Between neck and head of a talking doll, this frame turns on the neck's shaft and lets the head nod.

Datum: where the upright turn axis meets the nod axis; x left, y back, z up, mm.

- Turn bearings: two, 19 × 5, lower faces at z=−40 and −33; up to 760 N sideways on each.
- Two servos, body 40.4 × 20, ears 54.5 × 2.5, four screws at 49.5 × 10. The body reaches 10.1 to one side of its output and 30.3 to the other.
- Turn servo: output down on the turn axis, ears' lower face at z=−15, long side back.
- Nod servo: output left on the nod axis, ears' inner face at x=38, long side up.
- Nod bearing: 13 × 5, outer face at x=−42.
- The head's arms start at x=50 and −46.5. Each nod support carries 60 N up or down; each servo gives 2 N m.
- 200 a year.

The seats face up, down and sideways, and both axes must stay square, so I make the frame in one piece, printed in PA12 powder.

A floor 6 mm thick and 20 mm wide joins the nod supports to the bearing boss. At the nod servo, 60 N acts 38 mm from the boss: 60 × 38 / 120 mm³ = 19 MPa. The servo's 2 N m also twists this strip: 2000 / (0.27 × 20 × 6²) = 10 MPa. Together they make a pull of 19/2 + √((19/2)² + 10²) = 23 MPa, where PA12 bears about 45, and this must be tested. The floor reaches down to z=−30.5; the neck's flesh ends below that, at −34. A 4 mm floor would see 43 MPa from the bending and 22 from the twist, which make a pull of 52, so it would be too weak. A 3 mm floor would see 76 from the bending alone.

Printed bores scatter too much for a press fit. The seats are therefore 0.15 mm larger all round, and the bearings are bonded in while the shaft lines them up. A 2 mm rib between the turn seats keeps the outer rings apart.

The turn servo stands on two end pillars, 9.5 mm high. The space between them stays open, so the upper bearing can be pressed onto the shaft there before the servo goes in. The nod servo has a 7 mm wall with a window.

CAD program (build123d, mm):

```python
"""Pan frame. Here z = 0 is at eye level, 42 mm above the brief's datum; x and y are the same."""

from collections import namedtuple
from build123d import *

X, Y, Z = Vector(1, 0, 0), Vector(0, 1, 0), Vector(0, 0, 1)
Size = namedtuple("Size", "name bolt cheek gap half height tongue head pin washer cone cap stem long short")
S = Size("M6", 6, 2, 18, 9, 21, 6, 12, 3, 14, 1.88, 6, 15, 30, 12)
SHOULDER_Z = 1365
EYE_Z = 1572
BOX = 25
NECK_Z = SHOULDER_Z + BOX / 2 + S.height
NECK_ROLL_Z = NECK_Z + S.stem + S.height
NOD_Z = -42  # below the eyes


def frame(at, z, x):
    return Plane(Vector(at), x_dir=Vector(x), z_dir=Vector(z)).location


def rod(a, b, r):
    return Solid.make_cylinder(r, (Vector(b) - Vector(a)).length, Plane(Vector(a), z_dir=Vector(b) - Vector(a)))


def block(x0, x1, y0, y1, z0, z1):
    return Solid.make_box(abs(x1 - x0), abs(y1 - y0), abs(z1 - z0), Plane((min(x0, x1), min(y0, y1), min(z0, z1))))


def carved(body, *cuts):
    """The body, less the cuts."""
    with BuildPart() as piece:
        add(body)
        for cut in cuts:
            add(cut, mode=Mode.SUBTRACT)
    solids = piece.solids()
    return Part([max(solids, key=lambda s: s.volume)] if solids[1:] else solids)


BOSS_H = 18
BOSS_Z = NECK_ROLL_Z + S.stem
EYE_Y = -65
Servo = namedtuple("Servo", "long wide ears ear pitch across hole up down ahead boss collar spline teeth rise screw")
MICRO = Servo(22.8, 12.2, 32.3, 2.5, 27.8, 0, 2.1, 6.8, 15.9, 6.1, 11.6, 4, 4.8, 21, 3, 2)
STRONG = MICRO._replace(down=17.9)
STANDARD = Servo(40.4, 20, 54.5, 2.5, 49.5, 10, 4.4, 10, 26.7, 10.1, 13, 1.6, 5.9, 25, 3.8, 3)
SPLINE_GAP = 0.4
GLUE_GAP = 0.15  # round what is bonded into a printed seat; the epoxy takes up the print's scatter
HORN_HOLES = (10, 14)
HORN_Z = 14.25
COUPLING_Z, COUPLING_H = BOSS_Z + BOSS_H - EYE_Z, 12.5
SHAFT_Z = COUPLING_Z + COUPLING_H
SHAFT_STEP = (12, 10)
JOURNAL = (10.01, 25.5)
CLIP_GROOVE = (9.6, 22, 1.1)
TURN_BEARING, NOD_BEARING = (10, 19, 5), (4, 13, 5)  # 6800, 624
BEARING_Z = (SHAFT_Z + SHAFT_STEP[1], SHAFT_Z + CLIP_GROOVE[1] - TURN_BEARING[2])
TURN_Z = SHAFT_Z + JOURNAL[1] + SPLINE_GAP + STANDARD.collar + STANDARD.up
NOD_X = 38
IDLER_X = -42
PAN_FLOOR = (-72.5, -66.5)
DECK_Z, DECK_T = 21, 3
DECK_TOP = DECK_Z + DECK_T
LID_X = 10
EYE_LEVER_Z = -3.2
PAN_R = 19
SERVO_Z = DECK_TOP + MICRO.wide / 2 + 0.1
LID_SERVO_Y, TILT_SERVO_Y, PAN_SERVO_Y = -39, -3, EYE_Y + PAN_R + HORN_HOLES[1]
JAW_X = 24
JAW_SERVO = (-22, -4)
SMILE_AT = (-50, -67)
SMILE_X = 3
SERVOS = {  # size, body, place
    "head turn": (STANDARD, "pan frame", frame((0, 0, TURN_Z), -Z, -Y)),
    "head nod": (STANDARD, "pan frame", frame((NOD_X, 0, NOD_Z), X, -Z)),
    "jaw": (MICRO, "head", frame((-JAW_X - HORN_Z, *JAW_SERVO), X, -Z)),
    "smile": (STRONG, "head", frame((SMILE_X, *SMILE_AT), X, -Z)),
    "left lid": (MICRO, "head", frame((LID_X + HORN_Z, LID_SERVO_Y, SERVO_Z), -X, -Y)),
    "right lid": (MICRO, "head", frame((-LID_X - HORN_Z, LID_SERVO_Y, SERVO_Z), X, -Y)),
    "eye tilt": (MICRO, "head", frame((HORN_Z, TILT_SERVO_Y, SERVO_Z), -X, -Y)),
    "eye pan": (MICRO, "eye cradle", frame((0, PAN_SERVO_Y, EYE_LEVER_Z - HORN_Z), Z, -X)),
}


def ear_holes(servo):
    mid = servo.ahead - servo.long / 2
    return [(mid + way * servo.pitch / 2, y) for way in (-1, 1) for y in sorted({-servo.across / 2, servo.across / 2})]


def servo_seat(name, thick, under=True, rail=3):
    """A wall for a servo's ears, and its window and pilot holes."""
    servo, _, at = SERVOS[name]
    mid, z0, z1 = servo.ahead - servo.long / 2, *((-thick, 0) if under else (servo.ear, servo.ear + thick))
    wall = block(mid - servo.ears / 2 - 0.8, mid + servo.ears / 2 + 0.8, -servo.wide / 2 - rail, servo.wide / 2 + rail, z0, z1)
    window = block(mid - servo.long / 2 - 0.25, mid + servo.long / 2 + 0.25, -servo.wide / 2 - 0.1 - (rail < 1), servo.wide / 2 + 0.1 + (rail < 1), z0 - 1, z1 + 1)
    pilots = [rod((x, y, z0 - 1), (x, y, z1 + 1), 1.4 if servo is STANDARD else 0.8) for x, y in ear_holes(servo)]
    return at * carved(wall, *pilots).cut(window)


(low, high), (_, seat, wide), (_, idler, idler_w) = PAN_FLOOR, TURN_BEARING, NOD_BEARING
ear_z = TURN_Z - STANDARD.ear
with BuildPart() as pan:
    with BuildSketch(Plane.XY.offset(low)):
        with Locations(((NOD_X + IDLER_X) / 2, 0)):
            RectangleRounded(NOD_X - IDLER_X, 20, 2)
        with Locations((0, STANDARD.long / 2 - STANDARD.ahead)):
            Rectangle(STANDARD.wide + 1, STANDARD.ears + 1.6)
    extrude(amount=high - low)
    add(rod((0, 0, BEARING_Z[0]), (0, 0, high), seat / 2 + 3))
    add([servo_seat("head turn", ear_z - high, False, 0.5), servo_seat("head nod", 7)])
    add(block(NOD_X - 7, NOD_X, -10, 10, low, NOD_Z - 17.5))
    with BuildSketch(Plane.YZ.offset(IDLER_X)), Locations((0, NOD_Z)):
        Circle(idler / 2 + 3)
        Rectangle(idler + 3, NOD_Z - low, align=(Align.CENTER, Align.MAX))
    extrude(amount=idler_w + 2)
    for z0, z1, r in ((-90, BEARING_Z[0] + wide, seat / 2 + GLUE_GAP), (-90, high, seat / 2 - 1.2), (BEARING_Z[1], high, seat / 2 + GLUE_GAP)):
        add(rod((0, 0, z0), (0, 0, z1), r), mode=Mode.SUBTRACT)
    for deep, r in ((idler_w, idler / 2 + GLUE_GAP), (idler_w + 3, idler / 2 - 1)):
        add(rod((IDLER_X, 0, NOD_Z), (IDLER_X + deep, 0, NOD_Z), r), mode=Mode.SUBTRACT)

result = pan.part
```
